A white toy robot, 260 mm tall, wears a black belt with a buckle on the front of its body. Heights count from the hip axle, depths forward from the body's side seam, widths from the middle.

- The body under it is white ABS, 26.4 mm deep and 29 in half width at height 12.8, and 25.4 and 28.2 at height 19. Above that it steps in to about 22 and 24. Below 12.8 it is up to 27 deep and 22.7 in half width, with a middle plate 0.6 proud.
- The body has three 3.0 mm holes, 4.4 deep: in the middle at height 4, and 10 to each side at 16.5.
- The rear body half has its own band, from height 18.6 to 23.4 and 26.8 in half width at the seam. The belt must continue it.
- Thighs swing up to height 12, from 23.4 outwards. A raised chest plate starts at 25.
- Children must not be able to pick it off.
- 100,000 a year.

The belt is a colour break on a white body, so I mould it in black ABS, which needs no paint and cements to the body.

Its back copies the body with 0.05 mm left for cement. Three pegs, 2.75 mm thick and 4 mm long, place it in the 3.0 mm holes and keep it from sliding while the cement sets.

The band ends at height 23.4 with a half width of 26.6, in line with the rear band and below the chest plate. The wide part of the front plate starts at height 13.2, clear of the thighs. Only a strip about 15 mm wide runs further down the middle, to 2.6 mm below the axle. Apart from the buckle, the plate is about 1.9 mm thick in the middle at the foot of its wide part.

The buckle's rim stands out to 29.6 mm and its middle to 29.9, with a sunk line between them. Three grooves, 0.35 mm deep, cross the strip.

A solid buckle would be about 4 mm thick in its middle and nearly 8 mm at its upper rim, against 1.9 mm in the plate. It would sink on its face and cool slowly. So the buckle has a pocket from behind, 2 mm inside its outline and reaching to 27 mm forward of the seam. That leaves 1.9 mm under the sunk line and 2.9 mm in the middle. The pocket takes no cement; the band and the plate round it do.

The part in FreeCAD (millimetres):

```python
"""Belt. x (u) runs across from the middle, y (v) up and z (w) forward from the side seam. y counts from the floor: the hip axle is at y = 127."""

import FreeCAD as App
import Part
from FreeCAD import Vector
import math

THRU = -1
DRAFT = 1.5
PIN_DRAFT = 0.7
SEAM_DRAFT = 2.5
PLAY = 0.25
BOND = 0.05
PEG_D = 3
CHEST_ROWS = [(144, 24.7, 22.6, 20, 0.3, 0.5), (151, 23.6, 21.4, 20, 0.25, 0.5), (156, 26, 21.8, 21, 0.2, 0.45), (164, 32.5, 24, 23, 0.15, 0.4), (173, 39, 27.3, 25, 0.15, 0.4), (182, 42.5, 30.2, 26.5, 0.2, 0.4),
              (192, 43, 31, 27.5, 0.25, 0.4), (200, 41.5, 28.5, 27.5, 0.3, 0.4), (207, 38.5, 23.5, 26, 0.35, 0.4), (212, 34, 17, 23, 0.4, 0.4), (214.6, 28.5, 9, 19, 0.4, 0.4)]
SKIRT_ROWS = [(139.8, 29, 26.4, 23.5, 0.4, 0.5), (143, 28.8, 26.2, 23.3, 0.4, 0.5), (146, 28.2, 25.4, 22.6, 0.4, 0.5)]
PELVIS_ROWS = [(112, 11, 12, 12, 0.3, 0.5), (113.3, 17.5, 18, 17, 0.4, 0.6), (115.5, 22.2, 22, 20, 0.5, 0.7), (120, 22.7, 25.5, 21.5, 0.5, 0.7), (127, 22.7, 27, 22, 0.5, 0.7), (136, 22.7, 26.3, 22, 0.5, 0.7), (143, 22.7, 24.5, 21, 0.5, 0.7)]
CODPIECE = [(0, 114.6), (10, 115.2), (13.6, 126, THRU), (14.6, 141), (0, 141)]
BELT_Z, BELT_HALF, BELT_DEPTH = (146.2, 150.4), 26.8, 24.6
BELT_PLATE = [(0, 124.4), (7.3, 128.5, 0.6), (7.8, 136.5, 0.6), (12, 140.2, 0.6), (25, 140.2), (24, 147.8), (0, 147.8)]
BELT_ROWS = [(123, 26, 28.8), (132, 28, 29), (140, 30.4, 28.3), (150, 29.5, 26.7)]
BUCKLE = [(0, 136, 4), (7.6, 143, 5), (6.4, 149.3, 2), (0, 149.6)]
BELT_PEGS = [(0, 131), (-10, 143.5), (10, 143.5)]


def tan(degrees):
    return math.tan(math.radians(degrees))


def rect(u0, u1, v0, v1, radius=0):
    return [(u0, v0, radius), (u1, v0, radius), (u1, v1, radius), (u0, v1, radius)]


def around(centre, across, high, radius=0):
    return rect(centre[0] - across / 2, centre[0] + across / 2, centre[1] - high / 2, centre[1] + high / 2, radius)


def both(half):
    """A symmetric outline from its right half, which starts and ends on the middle line."""
    whole = half + [(-p[0], *p[1:]) for p in half[-2:0:-1]]
    return [p for k, p in enumerate(whole) if p[0] or not whole[k - 1][1] == p[1] == whole[(k + 1) % len(whole)][1]]


def contour(outline, w=0.0, inset=0.0):
    """The outline as a wire at height w, moved inward by inset."""
    if sum(a[0] * b[1] - b[0] * a[1] for a, b in zip(outline, outline[1:] + outline[:1])) < 0:
        outline = outline[::-1]
    count, given = len(outline), [Vector(p[0], p[1], w) for p in outline]
    marks = [p[2] if len(p) > 2 else 0 for p in outline]
    ways = [(given[(k + 1) % count] - given[k]).normalize() for k in range(count)]
    points = [p + Vector(0, 0, 1).cross(ways[k - 1] + ways[k]) * (inset / (1 + ways[k - 1].dot(ways[k]))) for k, p in enumerate(given)]
    turns = [math.atan2(ways[k - 1].cross(ways[k]).z, ways[k - 1].dot(ways[k])) for k in range(count)]
    legs = [max(r - math.copysign(1, t) * inset, 0.2) * math.tan(abs(t) / 2) if r > 0 else 0 for r, t in zip(marks, turns)]
    fits = [min(1, ((points[(k + 1) % count] - points[k]).Length - 0.05) / (legs[k] + legs[(k + 1) % count] or 1e-9)) for k in range(count)]
    legs = [leg * min(fits[k - 1], fits[k]) for k, leg in enumerate(legs)]
    first = next(k for k in range(count) if marks[k] != THRU)
    edges, run = [], [points[first] + ways[first] * legs[first]]
    for k in [(first + step) % count for step in range(1, count + 1)]:
        run.append(points[k] - ways[k - 1] * legs[k])
        if marks[k] != THRU:
            if len(run) == 2:
                edges.append(Part.makeLine(*run))
            else:
                curve = Part.BSplineCurve()
                curve.interpolate(run)
                edges.append(curve.toShape())
            leave = points[k] + ways[k] * legs[k]
            if legs[k]:
                chord_middle, c = (run[-1] + leave) * 0.5, math.cos(turns[k] / 2)
                edges.append(Part.Arc(run[-1], chord_middle + (points[k] - chord_middle) * (c / (1 + c)), leave).toShape())
            run = [leave]
    return Part.Wire(edges)


def pad(outline, *levels):
    """A solid through levels (w, inset) of one outline."""
    return Part.makeLoft([contour(outline, w, inset) for w, inset in levels], True, True)


def slab(outline, w0, w1, draft=DRAFT, inset=0.0):
    """A prism that has its outline at w0 and narrows toward w1; a negative draft widens it."""
    return pad(outline, (w0, inset), (w1, inset + abs(w1 - w0) * tan(draft)))


def peg(at, d, w0, w1, draft=PIN_DRAFT):
    """A round pin, d across at w0, that narrows toward w1."""
    high = abs(w1 - w0)
    return Part.makeCone(d / 2, d / 2 - high * tan(draft), high, Vector(at[0], at[1], w0), Vector(0, 0, w1 - w0))


def flowing(rows):
    """The row at any v, on curves that pass through the given rows and never overshoot them."""
    rates = [[(q - p) / (b[0] - a[0]) for p, q in zip(a, b)] for a, b in zip(rows, rows[1:])]
    slopes = [rates[0], *([2 * p * q / (p + q) if p * q > 0 else 0 for p, q in zip(a, b)] for a, b in zip(rates, rates[1:])), rates[-1]]

    def row(v):
        k = min(max(sum(r[0] <= v for r in rows) - 1, 0), len(rows) - 2)
        h = rows[k + 1][0] - rows[k][0]
        t = min(max((v - rows[k][0]) / h, 0), 1)
        return [(1 + 2 * t) * (1 - t) ** 2 * a + t * (1 - t) ** 2 * h * p + t * t * (3 - 2 * t) * b + t * t * (t - 1) * h * q for a, b, p, q in zip(rows[k], rows[k + 1], slopes[k], slopes[k + 1])]
    return row


def straight(rows):
    """The row at any v, on straight lines between the given rows."""
    def row(v):
        k = min(max(sum(r[0] <= v for r in rows) - 1, 0), len(rows) - 2)
        t = min(max((v - rows[k][0]) / (rows[k + 1][0] - rows[k][0]), 0), 1)
        return [a + (b - a) * t for a, b in zip(rows[k], rows[k + 1])]
    return row


def inward(row, v, wall):
    """The row at v of the surface that lies wall inside (outside, if negative) the given one."""
    near = [(row(v + wall * math.sin(k * math.pi / 40)), wall * math.cos(k * math.pi / 40)) for k in range(-20, 21)]
    most, least = (max, min) if wall >= 0 else (min, max)
    return (v, most(r[1] + d for r, d in near), least(r[2] - d for r, d in near), least(r[3] - d for r, d in near), *row(v)[4:])


ROUND_QUARTER = [(1, 0), (1, 0.15), (0.932, 0.449), (0.645, 0.808), (0.23, 1.004)]
SQUARE_QUARTER = [(1, 0), (1, 0.3), (1, 0.8), (0.88, 1), (0.35, 1)]


def arch(row, tilt):
    """The points of a half section, from seam to seam; it leans in from the seam, and tilts so that the ends have draft."""
    v, u0, u1, high, crest, *fulls = row
    crest, sides = min(max(crest, u0 + 0.3 * (u1 - u0)), u1 - 0.3 * (u1 - u0)), []
    for end, full in zip((u0, u1), fulls):
        quarter = [(a + (c - a) * full, b + (d - b) * full) for (a, b), (c, d) in zip(ROUND_QUARTER, SQUARE_QUARTER)]
        lean = min(tan(SEAM_DRAFT) * high / abs(end - crest), 0.4)
        sides.append([Vector(crest + (end - crest) * a * (1 - lean * b), v + tilt * high * b, high * b) for a, b in quarter])
    return sides[0] + sides[1][::-1]


def section(poles):
    curve = Part.BSplineCurve()
    curve.buildFromPolesMultsKnots(poles, [4, 1, 1, 1, 1, 1, 1, 4], [float(k) for k in range(8)], False, 3)
    return Part.Wire([curve.toShape()])


def body(rows, wall=0.0):
    """Half a sculpted link, standing on the seam plane. With wall: the room inside it."""
    row = flowing(rows)
    start, end = rows[0][0] + wall, rows[-1][0] - wall
    fine = [inward(row, start + (end - start) * k / 120, wall) for k in range(121)]
    run = [0]
    for a, b in zip(fine, fine[1:]):
        run.append(run[-1] + math.hypot(b[0] - a[0], max(abs(q - p) for p, q in zip(a[1:4], b[1:4]))))
    count, along = (16 if run[-1] > 20 else 3), straight([(s, r[0]) for s, r in zip(run, fine)])
    levels = [along(run[-1] * k / count)[1] for k in range(count + 1)]
    tilts = straight([(rows[0][0], tan(DRAFT)), (rows[-1][0], -tan(DRAFT))])
    arches = [arch(inward(row, v, wall), tilts(v)[1]) for v in levels]
    skin = Part.makeLoft([section(a) for a in arches], False, False, False, 8)
    seams = [e for e in skin.Edges if e.CenterOfMass.z < 0.001]
    low, *_, high = sorted((e for e in skin.Edges if e.CenterOfMass.z > 0.001), key=lambda e: e.CenterOfMass.y)
    chords = [Part.makeLine(e.Vertexes[0].Point, e.Vertexes[-1].Point) for e in (low, high)]
    flats = [Part.Face(Part.Wire(edges)) for edges in ([low, chords[0]], [high, chords[1]], [seams[0], chords[0], seams[1], chords[1]])]
    shell = Part.makeCompound(skin.Faces + flats)
    shell.sewShape()
    return Part.Solid(shell.Shells[0])


def face_rows(rows):
    """Rows with a half width and a front depth, for the front half."""
    return [(r[0], -r[1], r[1], r[2], 0, r[4], r[4]) for r in rows]


def round_rows(rows, full):
    return [(v, -half, half, depth, 0, full, full) for v, half, depth in rows]


def height(shapes, at):
    """How high the outside of the shapes stands above a point of the seam plane."""
    x, y = at[0] + 0.03, at[1] + 0.02
    line = Part.makeLine(Vector(x, y, -1), Vector(x, y, 60))
    return max(p.Z for shape in shapes for p in line.common(shape).Vertexes)


def relief(rows, outline, rise, bevel):
    """A panel that stands rise above a sculpted body, with a bevel all round."""
    base, raised = body(rows), body(rows, -rise)

    def rim(inset, level):
        runs = [[Vector(p.x, p.y, level((p.x, p.y))) for p in edge.discretize(7)] for edge in contour(outline, 0, inset).Edges]
        edges = []
        for points, after in zip(runs, runs[1:] + runs[:1]):
            curve = Part.BSplineCurve()
            curve.interpolate(Points=points[:-1] + [after[0]], Parameters=[float(k) for k in range(7)])
            edges.append(curve.toShape())
        return Part.Wire(edges)
    rims = [rim(-0.3, lambda at: 1), rim(0, lambda at: height([base], at) - 0.3), rim(bevel, lambda at: height([raised], at) + 0.3), rim(bevel + 0.1, lambda at: 40)]
    return raised.common(Part.makeLoft(rims, True, True))


def waist_forms(wall=0.0):
    return [body(face_rows(rows), wall) for rows in (CHEST_ROWS, SKIRT_ROWS, PELVIS_ROWS)]


def belt_band(depth, foot):
    return body(round_rows([(foot, BELT_HALF, depth), (BELT_Z[1], BELT_HALF - 0.2, depth - 0.3)], 0.35))


codpiece = relief(face_rows(PELVIS_ROWS), both(CODPIECE), 0.6, 1.0)
plate, skin = round_rows(BELT_ROWS, 0.4), [*waist_forms(), codpiece]

belt = belt_band(BELT_DEPTH, BELT_Z[0] - 1.8)
belt = belt.fuse(body(plate).common(slab(both(BELT_PLATE), 10, 35, 0.8)))
groove_floor = body(plate, 0.35)
belt = belt.cut([slab(around((0, v), 18, 1), 27, 32, -DRAFT).cut(groove_floor) for v in (129.6, 132, 134.4)])
belt = belt.fuse(pad(both(BUCKLE), (22, 0), (28.6, 0.2), (29.6, 1.2)))
belt = belt.cut(pad(both(BUCKLE), (28.9, 3), (30, 1.9)))
belt = belt.fuse(pad(both(BUCKLE), (28, 3.3), (29.9, 4)))
belt = belt.cut([*waist_forms(-BOND), codpiece.translated(Vector(0, 0, BOND))])
belt = belt.cut(slab(both(BUCKLE), 20, 27, inset=2))  # a pocket from behind, so that the buckle doesn't sink on its face
belt = belt.fuse([peg(at, PEG_D - PLAY, height(skin, at) + 0.8, height(skin, at) - 4) for at in BELT_PEGS])

result = belt.removeSplitter()
Part.show(result)
```
